The cap closes the open end of a toy's water cylinder, keeps the piston in while a child handles and fills it, and guides the rod. There are three in each toy, so 150,000 a year.

From the barrel's mouth: the barrel is 17.4 mm outside. Two rounded catches on opposite sides, 6 mm wide and 0.6 proud, hold 5.4 mm below the mouth and slope up towards it at 20 degrees. The rod is a cross that fits in a circle of 7.1 mm; its eye is no larger, and the cap must go on over it. Air has to pass freely beside the rod.

The rod's other end swings on a lever, so it leans on the cap a little. In use the lever stops before the piston arrives, and the cap sees no water pressure. Side plates leave 22 mm across the barrel. It is pushed on by hand, without tools or glue.

A child pushes this on, so it snaps. The cap is a cup with a 17.6 mm bore and two ears that reach 7.6 mm down the barrel. Each ear has a window 6.4 mm wide, whose lower edge slips over the catch and rests 0.2 mm behind it.

To pass the catch an ear moves out by 0.5 mm. Slots on both sides free it almost up to the cap's end, so it bends over about 5 mm. The two legs beside the window follow the cap's curve, which makes them 1.9 mm deep the way they bend, more than the wall's 1.1: 1.5 × 1.9 × 0.5 / 5.1² is a strain of some 5.5%. Acetal takes about 6% in a snap that is closed once, but only some 3.5% time after time. So the ears stand being pushed on, with little to spare, and the cap should then stay on. The rod slides well in it.

The end is 1.1 mm thick with a round hole of 7.4 mm. That guides the cross by its corners and leaves the spaces between its arms open for the air.

The outside comes to 20 mm, which clears the side plates. The cap is injection moulded, and the windows let the mould form the catching edges.

The part in FreeCAD (millimetres):

```python
"""Master cap."""

import math
import FreeCAD as App
import Part
from FreeCAD import Vector

THIN = 1.1  # width of the slots beside the ears
FIT_DRAFT = 0.6  # axles, bores and long posts
LEAD = 0.3  # lead-in chamfers
PLAY = 0.2  # across the barrel, and beside and under each catch
MASTER_BORE = 15.0
BARREL_WALL = 1.2
ROD_GUIDE = 7.4
CAP_WALL, CAP_SKIRT, CAP_EAR = 1.1, 5.2, (7.6, 1.9, 0.5)  # ear: long, width of each leg, root
CATCH = (5.4, 6.0, 0.6)
CAP_WINDOW = (-CATCH[1] / 2 - PLAY, CATCH[1] / 2 + PLAY, -CATCH[0] - PLAY, -CAP_EAR[2])

ORIGIN, UP = Vector(0, 0, 0), Vector(0, 0, 1)


def slope(depth, angle=FIT_DRAFT):
    return depth * math.tan(math.radians(angle))


def outward(angle):
    return Vector(math.cos(angle), math.sin(angle), 0)


def polygon(points):
    return Part.Face(Part.makePolygon([*points, points[0]]))


def turned(profile):
    """Revolves a closed profile of (diameter, height) about the Z axis."""
    return polygon([Vector(0, d / 2, h) for d, h in profile]).revolve(ORIGIN, UP, 360)


def post(d, start, end, angle=FIT_DRAFT):
    """Profile that is d across at start and widens toward end."""
    return [(d, start), (d + 2 * slope(abs(end - start), angle), end)]


def cap_room(bore):
    return bore + 2 * BARREL_WALL + PLAY


bore = MASTER_BORE

inner = cap_room(bore)
outer, middle, (long, leg, root) = inner + 2 * CAP_WALL, (inner + CAP_WALL) / 2, CAP_EAR
angle = math.degrees(math.asin(CAP_WINDOW[1] / middle) + (leg + THIN / 2) / middle)

cap = turned([
    (ROD_GUIDE, 0),
    (ROD_GUIDE, CAP_WALL),
    (outer - 2 * LEAD, CAP_WALL),
    *post(outer, CAP_WALL - LEAD, -long),
    (inner + 2 * LEAD, -long),
    *reversed(post(inner, 0, LEAD - long)),
])

# the skirt is shorter than the ears
gap = polygon([Vector(0, 1, 0), *(outward(math.radians(turn)) * outer for turn in (angle, 180 - angle))])
gap = gap.extrude(Vector(0, 0, long - CAP_SKIRT)).translated(Vector(0, 0, -long))
gaps = [gap, gap.rotated(ORIGIN, UP, 180)]

# slots beside the ears, narrower toward the root
wide = THIN / 2
narrow = wide - slope(long - root)
slot = polygon([
    Vector(-outer, -wide, -long),
    Vector(-outer, wide, -long),
    Vector(-outer, narrow, -root),
    Vector(-outer, -narrow, -root),
]).extrude(Vector(2 * outer, 0, 0))
slots = [slot.rotated(ORIGIN, UP, turn) for turn in (angle, -angle)]

# windows for the catches
y0, y1, z0, z1 = CAP_WINDOW
window = Part.makeBox(2 * outer, y1 - y0, z1 - z0, Vector(-outer, y0, z0))

for tool in (*gaps, *slots, window):
    cap = cap.cut(tool)

result = cap.removeSplitter()
Part.show(result)
```
